This cover closes the outer half of a walking robot's right thigh, down to a knee that bends 0 to 165°. The shin's round cover turns right beside it, and fingers must not find a gap into the joint.

- Datum: the thigh's upper joint axis at its joint face; x forward, y outward, z up.
- Fixed to the thigh's metal box, which has tapped M3 seats at (-5, 29.5, -32) and (-16, 29.5, -88), facing outward.
- Knee drive: an 86 mm cylinder along y, centred at x = -78, z = -177.5, with its outer face at y = 20. It doesn't turn in the thigh. Beyond y = 9 it narrows to 71 mm, and the thigh's metal holds it there in a ring 86.6 mm across, which ends at y = 15.5 but has a rib up to y = 19.2 on the side toward the thigh.
- Shin cover: a round lobe of 45 mm radius about the same axis. Its inner edge is at y = 19.7.
- An inner cover meets this one at y = -1.
- The hip turns above z = 0.5.
- Indoor use, knocks only; 1,000 a year.

The knee settles this part. The shin's lobe lies where the thigh's skin would otherwise run, so I sink a round recess of 102 mm diameter into the cover. The lobe turns in it with about 6 mm round its edge, and its inner edge passes 0.7 mm above the recess's floor at y = 19.

The floor isn't left open. Where the skin meets the knee, a 2 mm floor fills the space between the recess's edge and the drive's ring. Behind, a short sleeve closes round the drive as far as the joint with the inner cover. It has less than 1 mm of room, so no finger gets in.

Above the knee it is a plain 2 mm skin in PC-ABS, moulded for its free form at 1,000 a year. The flanks lean by 1.5° and the recess widens outward, so it comes straight off the tool. Two bosses stand on the metal seats with the M3 heads sunk in wells. The top edge stops level below the hip.

CAD program (CadQuery, mm):

```python
"""Right outer thigh cover. It is drawn as the left one, with y outward, and mirrored at the end: in the result outward is -Y."""

import math
import cadquery as cq

HIP_TILT = 10
KNEE = (-78, 2, -177.5)


def seat(origin, x=(1, 0, 0)):
    """A place whose Z points outward, along +Y."""
    return cq.Location(cq.Plane(origin, x, (0, 1, 0)))


def polar(r, angle):
    return r * math.cos(math.radians(angle)), r * math.sin(math.radians(angle))


KNEE_PLACE = cq.Location(KNEE, (0, 1, 0), HIP_TILT)
WALL, SEAM = 2, 0.2
SKIN_DRAFT = 1.5
DRAFT = 0.75
LEAN, TAPER = (math.tan(math.radians(angle)) for angle in (SKIN_DRAFT, DRAFT))
# Sections of the skin: z, x0, x1, y0, y1 and the exponent of the superellipse
THIGH_SKIN = [(-8, 14, 52, -33, 16, 3.2), (25, 15, 60, -47.5, 28, 3), (55, 17.5, 70, -43, 35, 3), (100, 10, 83, -42, 39, 2.8), (150, 5, 92, -45, 42, 2.5),
              (200, -1, 92, -48, 44, 2.2)]
THIGH_EDGE = 5
THIGH_SEAM = -3


def superellipse(angle, n):
    c, s = polar(1, angle)
    r = (abs(c) ** n + abs(s) ** n) ** (-1 / n)
    return r * c, r * s


def rounded(row, depth):
    """Rows that close an end over depth, flat with an edge of that radius."""
    z, x0, x1, y0, y1, n = row
    out = []
    for f in (0.2, 0.3, 0.4, 0.5, 0.6, 0.7, 0.8, 0.87, 0.93, 0.97, 0.99, 1):
        edge = depth * (1 - f)
        out.append((z + depth * (0.98 - math.sqrt(1 - f * f)), x0 + edge, x1 - edge, y0 + edge, y1 - edge, n))
    return out


def even(rows, count=18):
    """Rows at even steps, on curves that pass through the given ones and never overshoot them."""
    steps = [math.hypot(b[0] - a[0], max(abs(v - u) for u, v in zip(a[1:5], b[1:5]))) for a, b in zip(rows, rows[1:])]
    steps = [h ** 0.75 for h in steps]
    rates = [[(v - u) / h for u, v in zip(a, b)] for a, b, h in zip(rows, rows[1:], steps)]
    slopes = [rates[0], *([2 * p * q / (p + q) if p * q > 0 else 0 for p, q in zip(a, b)] for a, b in zip(rates, rates[1:])), rates[-1]]
    out = []
    for i in range(count):
        s, k = i * sum(steps) / (count - 1), 0
        while k < len(steps) - 1 and s > steps[k]:
            s, k = s - steps[k], k + 1
        t, h = s / steps[k], steps[k]
        out.append([(1 + 2 * t) * (1 - t) ** 2 * a + t * (1 - t) ** 2 * h * p + t * t * (3 - 2 * t) * b + t * t * (t - 1) * h * q
                    for a, b, p, q in zip(rows[k], rows[k + 1], slopes[k], slopes[k + 1])])
    return out


def stations(skin, wall):
    """The rows of a loft; with wall, those of the room inside it, which runs past the open end."""
    last = len(skin) - 1

    def slope(k, i):
        a, b = skin[max(k - 1, 0)], skin[min(k + 1, last)]
        return (b[i] - a[i]) / (b[0] - a[0])

    rows = [(r[0], *(r[i] + wall * math.hypot(1, slope(k, i)) * (1 if i % 2 else -1) for i in range(1, 5)), r[5]) for k, r in enumerate(skin)]
    first, *middle, end = rows
    start = rounded((first[0] + wall, *first[1:]), max(THIGH_EDGE - wall, 1))
    if wall:
        end = [size + 0.5 * slope(last, i) for i, size in enumerate(end)]
    return even(start + middle + [end], 16)


def half_body(skin, wall=0):
    """What lies outward of a skin's seam. Flanks and the closed end lean in from the seam and the rim of the open end leans out, so that a straight mould leaves them."""
    rows, sections = stations(skin, wall), []

    def depth(row):
        return (row[4] - row[3]) / 2 + wall

    def lean(row, v):
        return LEAN * (v - 0.4 * depth(row))

    foot = -0.1 * (1 + wall)
    for row in rows:
        share = (row[0] - rows[0][0]) / (rows[-1][0] - rows[0][0])
        reach, points = row[4] - THIGH_SEAM, []
        for across, out in (superellipse(10 * k, row[5]) for k in range(19)):
            v = foot + (reach - foot) * out
            u = (row[1] + row[2] + (row[2] - row[1]) * across) / 2 - across * lean(row, v)
            z = row[0] + (1 - share) * lean(rows[0], v) - share * TAPER * (depth(rows[-1]) - v)
            points.append(cq.Vector(u, THIGH_SEAM + v, z))
        sections.append(cq.Wire.assembleEdges([
            cq.Edge.makeSpline(points, parameters=list(range(19))),
            cq.Edge.makeLine(points[-1], points[0]),
        ]))
    return cq.Workplane(obj=cq.Solid.makeLoft(sections).moved(KNEE_PLACE))


FAR = 400
CLEARANCE = {2: 2.4, 2.5: 2.9, 3: 3.4, 4: 4.5, 5: 5.5}


def pegs(places, d, start, end):
    """A round of diameter d along Z of each place."""
    peg = cq.Solid.makeCylinder(d / 2, end - start, cq.Vector(0, 0, start))
    return cq.Workplane().pushPoints(places).eachpoint(lambda loc: peg.moved(loc), True)


def posts(places, d, start, end):
    """A moulded round along Z of each place, which widens from d at its start."""
    post = cq.Solid.makeCone(d / 2, d / 2 + TAPER * (end - start), end - start, cq.Vector(0, 0, start))
    return cq.Workplane().pushPoints(places).eachpoint(lambda loc: post.moved(loc), True)


def turned(place, *corners):
    """Revolves a profile of corners (r, z) about Z of a place."""
    body = cq.Workplane("XZ").polyline(corners).close().revolve(360, (0, 0, 0), (0, 1, 0))
    return cq.Workplane(obj=body.val().moved(place))


COVER_SCREW = 3
BOSS = 9.5
WELL = 6.3
WELL_FLOOR = 1.5

DRIVE_R = 43
KNEE_FACE = 18
KNEE_DRIVE = KNEE_PLACE * seat((0, KNEE_FACE, 0), (0.8, 0, 0.6))
BOX = 27
BOX_WALL = 2.5
KNEE_RECESS = KNEE_DRIVE * cq.Location((0, 0, -1))  # the shin's disc turns in it
RECESS_D = 2 * DRIVE_R + 16
THIGH_SEATS = [seat((x, BOX + BOX_WALL, z)) for x, z in ((-5, -32), (-16, -88))]


def thigh_openings():
    """For the knee drive, and under the hip."""
    bottom = THIGH_SEAM - KNEE_FACE
    drum = turned(KNEE_DRIVE, (0, 0), (DRIVE_R + 0.6, 0), (DRIVE_R + 0.9, bottom), (0, bottom))
    station = KNEE[1] + THIGH_SEAM
    hip = (
        cq.Workplane("ZX", origin=(0, station, 0))
        .center(29.5, 0)
        .rect(61, 160)
        .extrude(60 - station, taper=DRAFT)
    )
    return drum, hip


def make_thigh_cover():
    """The outer cover, which closes round the knee drive in a sleeve."""
    r, bottom = DRIVE_R + 2.8, THIGH_SEAM - KNEE_FACE
    sleeve = turned(KNEE_DRIVE, (0, -1), (r - 0.4, -1), (r, bottom), (0, bottom))
    room = (
        half_body(THIGH_SKIN, WALL)
        .cut(posts(THIGH_SEATS, BOSS, 0, 60))
        .cut(posts([KNEE_RECESS], RECESS_D + 2 * WALL, -WALL, 40))
    )
    beyond_seam = (
        cq.Workplane("XZ", origin=(0, KNEE[1] + THIGH_SEAM + SEAM, 0))
        .rect(2 * FAR, 2 * FAR)
        .extrude(FAR)
    )
    drum, hip = thigh_openings()
    return (
        half_body(THIGH_SKIN)
        .union(sleeve)
        .cut(room)
        .cut(beyond_seam)
        .cut(drum)
        .cut(hip)
        .cut(posts([KNEE_RECESS], RECESS_D, 0, 40))
        .cut(posts(THIGH_SEATS, WELL, WELL_FLOOR, 60))
        .cut(pegs(THIGH_SEATS, CLEARANCE[COVER_SCREW], -1, WELL_FLOOR))
    )


left = make_thigh_cover()

result = left.mirror("XZ")
```
